- Joins a ball launcher's barrel to its neck: the barrel tilts with it, and rolls in it by hand.
- Datum: tilt axis (y), x along the barrel, z up at zero tilt.
- Neck ears: 8.2 mm holes, y 25 to 29 each side. The neck's back is an arc of 86.5 mm radius about x 14.6, z −60.7 at zero tilt. Tilt is 10 degrees down to 40 up.
- Barrel: 50 mm outside, 44 mm bore, rear end at x 14. It rolls 90 degrees each way, held by 0.5 N m of adjustable friction. An M6 stop screw runs in its cross slot at x 31, +y side.
- An elevation screw with an 8 mm ball tip presses down 42.4 mm behind the axis. A fixed roof 40.3 mm above the axis stops the head at 10 degrees down.
- Head: 1 kg, 140 mm forward; jolts of 3 g.
- 4,000 a year.

In a jolt the head pulls down with 1 kg x 3 g x 0.14 m = 4.1 N m. A tail over the neck takes that to the elevation screw. About 20 mm behind the axis it is 22 mm wide and 5.6 mm deep, and up to 2.8 N m on 115 mm³ gives 24 MPa. Pockets on both sides of its root leave a 4 mm web, so it doesn't sink. Its underside is cut to the neck's arc to clear it at 40 degrees up, and its top slopes to meet the roof squarely at 10 down.

Glass-filled nylon is stiff enough, and the trunnions are moulded on. The barrel's seat is bored to 50.05 mm, as moulding alone would not hold so close a fit.

For roll friction the ring is slit by 3 mm at the bottom, and an M4 screw through two lugs draws it in. A boss on the +y side takes a threaded insert for the stop screw.

The model, in build123d:

```python
"""Tilt collar."""

import math
from functools import cache
from build123d import *

BORE = 44
THIN = 2.5  # small mouldings
DRAFT = 1
RIB_DRAFT = 0.6
SEAM = 0.3  # play between each cheek and the neck's ear
CLEAR = {2.9: 3.3, 3: 3.4, 4: 4.5, 4.2: 4.6, 5: 5.5}  # clearance hole for each screw
NECK_START = 159
NECK_R = 62
NECK_BEND = 70
NECK_GAP = 7
TILT_X = NECK_R * (1 - math.cos(math.radians(NECK_BEND))) + NECK_GAP * math.sin(math.radians(NECK_BEND))
TILT_Z = NECK_START + NECK_R * math.sin(math.radians(NECK_BEND)) + NECK_GAP * math.cos(math.radians(NECK_BEND))
TILT_LEAST = -10
TILT_MOST = 40
EAR_IN = 25
EAR_OUT = 29
TRUNNION = 8
ROOF_T = 3
RIDGE_TOP = 263
TAIL_L, TAIL_HALF, TAIL_WEB, TAIL_CREST, TAIL_ROOT, TAIL_TOP = 50.5, 11, 4, 6, 24, 36.5
TAIL_SLOPE = RIDGE_TOP - ROOF_T - TILT_Z  # from the tilt axis to the face that meets the roof
SOCKET_FROM, BARREL_FROM, COLLAR_END, COLLAR_OUT, COLLAR_FLANGE = 11, 14, 44, 29, 34
CLAMP_X, CLAMP_Z, CLAMP_R, CLAMP_HALF, SLIT = 24, -37, 7, 7, 3
STOP_X = 31
STOP_PIN = 6
STOP_SEAT = 32.5
BARREL_D = 50
X, Y, Z = Vector(1, 0, 0), Vector(0, 1, 0), Vector(0, 0, 1)
CUT = Mode.SUBTRACT


def sin(angle):
    return math.sin(math.radians(angle))


def cos(angle):
    return math.cos(math.radians(angle))


def tan(angle):
    return math.tan(math.radians(angle))


def side_plane(y):
    """Sketch plane with x and z of the piece, facing -y."""
    return Plane.XZ.offset(-y)


def rod(base, d, length, way=Z):
    return Solid.make_cylinder(d / 2, length, Plane(base, z_dir=way))


def peg(base, d, length, way=Z, draft=RIB_DRAFT):
    """A drafted boss or core pin, d across at its base."""
    return Solid.make_cone(d / 2, d / 2 - length * tan(draft), length, Plane(base, z_dir=way))


def rib(base, length, width, height, way=Z, along=X, draft=RIB_DRAFT):
    """A drafted rib, length by width at its base."""
    plane, loss = Plane(base, x_dir=along, z_dir=way), 2 * height * tan(draft)
    if draft < 0:
        return rib(plane.offset(height).origin, length - loss, width - loss, height, -way, along, -draft)
    return Solid.extrude_taper(Face.make_rect(length, width, plane), plane.z_dir * height, draft)


def turned(profile, axis=Axis.Z):
    """A solid of revolution from (radius, place along the axis) corners."""
    corners = [(r, 0, a) if axis.direction.Z else (a, 0, r) for r, a in profile]
    return Solid.revolve(Face(Wire.make_polygon(corners)), 360, axis)


def collar_slit():
    return rib((COLLAR_END + 1, 0, CLAMP_Z), SLIT, 2 * (-CLAMP_Z - 15), COLLAR_END - SOCKET_FROM + 2, -X, Y)


def collar_lead_in():
    return peg((COLLAR_END, 0, 0), BARREL_D + 1.2, 1.5, -X, 30)


def tail_outline():
    """Deepest at its root. At full tilt its underside just clears the neck's back and mouth; aimed down, the tongue there leads the ball in."""
    bend, radius = Vector(NECK_R - TILT_X, NECK_START - TILT_Z).rotate(Axis.Z, -TILT_MOST), NECK_R + BORE / 2 + THIN + 0.6
    end, knee = (TAIL_SLOPE + TAIL_L * sin(TILT_LEAST)) / cos(TILT_LEAST), (TAIL_SLOPE - TAIL_TOP * cos(TILT_LEAST)) / sin(TILT_LEAST)
    with BuildSketch(side_plane(0)) as tail:
        Polygon((-TAIL_L, end), (-TAIL_L, BORE / 2 + 1), (0, BORE / 2 + 1), (SOCKET_FROM + 1, BORE / 2 + 0.1), (BARREL_FROM, BORE / 2 + 1), (TAIL_ROOT, BORE / 2 + 1), (TAIL_ROOT, COLLAR_OUT - 1), (TAIL_CREST, TAIL_TOP), (knee, TAIL_TOP), align=None)
        with BuildSketch(mode=CUT):
            with Locations(bend):
                Circle(radius)
            with Locations(Pos(bend) * Rot(0, 0, 90 - NECK_BEND - TILT_MOST) * Pos(0.6, 0)):
                Rectangle(2 * radius, 2 * radius, align=(Align.MIN, Align.CENTER), mode=CUT)
    return tail.sketch


def tail_pocket():
    """One on each side leaves two flanges on a web."""
    top, low = TAIL_TOP - 2, COLLAR_OUT - 2
    with BuildSketch(side_plane(TAIL_WEB / 2)) as pocket:
        Polygon((-20, top), (-20, top - 1.6), (-8, top - 3.5), (TAIL_CREST, low), (TAIL_ROOT - 3, low), (TAIL_CREST - 0.5, top), align=None)
    return extrude(pocket.sketch, -TAIL_HALF, taper=-DRAFT, mode=Mode.PRIVATE)


@cache
def collar_moulding():
    cheek, bore = NECK_GAP - 0.5, BARREL_D / 2
    with BuildPart() as collar:
        extrude(tail_outline(), TAIL_HALF, both=True, taper=DRAFT)
        add([tail_pocket(), tail_pocket().mirror(Plane.XZ)], mode=CUT)
        add(turned([(BORE / 2, SOCKET_FROM), (COLLAR_OUT, SOCKET_FROM), (COLLAR_OUT, COLLAR_END - 4), (COLLAR_FLANGE, COLLAR_END - 2.5), (COLLAR_FLANGE, COLLAR_END), (BORE / 2, COLLAR_END)], Axis.X))
        with BuildSketch(side_plane(0)):
            with Locations((CLAMP_X, CLAMP_Z)):
                Circle(CLAMP_R)
                Rectangle(2 * CLAMP_R, -CLAMP_Z - bore + 1, align=(Align.CENTER, Align.MIN))
        extrude(amount=CLAMP_HALF, both=True, taper=DRAFT)
        for side in (-1, 1):
            with BuildSketch(side_plane(side * (BORE / 2 + EAR_IN - SEAM) / 2)):
                Circle(cheek)
                Polygon((0, -cheek), (SOCKET_FROM + 1, -cheek - 3), (SOCKET_FROM + 1, cheek + 3), (0, cheek), align=None)
            extrude(amount=(EAR_IN - SEAM - BORE / 2) / 2, both=True)
            add(rod((0, side * (BORE / 2 + 1), 0), TRUNNION, EAR_OUT - BORE / 2 - 1, Y * side))
            add(rod((0, side * EAR_OUT, 0), TRUNNION / 2, EAR_OUT - EAR_IN, Y * -side), mode=CUT)
        add(peg((STOP_X, bore - 1, 0), 2 * STOP_PIN + 1, STOP_SEAT - bore + 1, Y))
        add(peg((COLLAR_END, 0, 0), BARREL_D - 0.2, COLLAR_END - BARREL_FROM, -X, 0.5), mode=CUT)  # stock for boring
        add(collar_lead_in(), mode=CUT)
        add([collar_slit(), rod((CLAMP_X, -CLAMP_HALF, CLAMP_Z), CLEAR[4], 2 * CLAMP_HALF, Y), rod((STOP_X, 0, 0), STOP_PIN + 1, COLLAR_FLANGE, Y)], mode=CUT)  # M6 insert
    return collar.part


with BuildPart() as collar:
    add(collar_moulding())
    add(rod((BARREL_FROM, 0, 0), BARREL_D + 0.05, COLLAR_END, X), mode=CUT)

result = collar.part
```
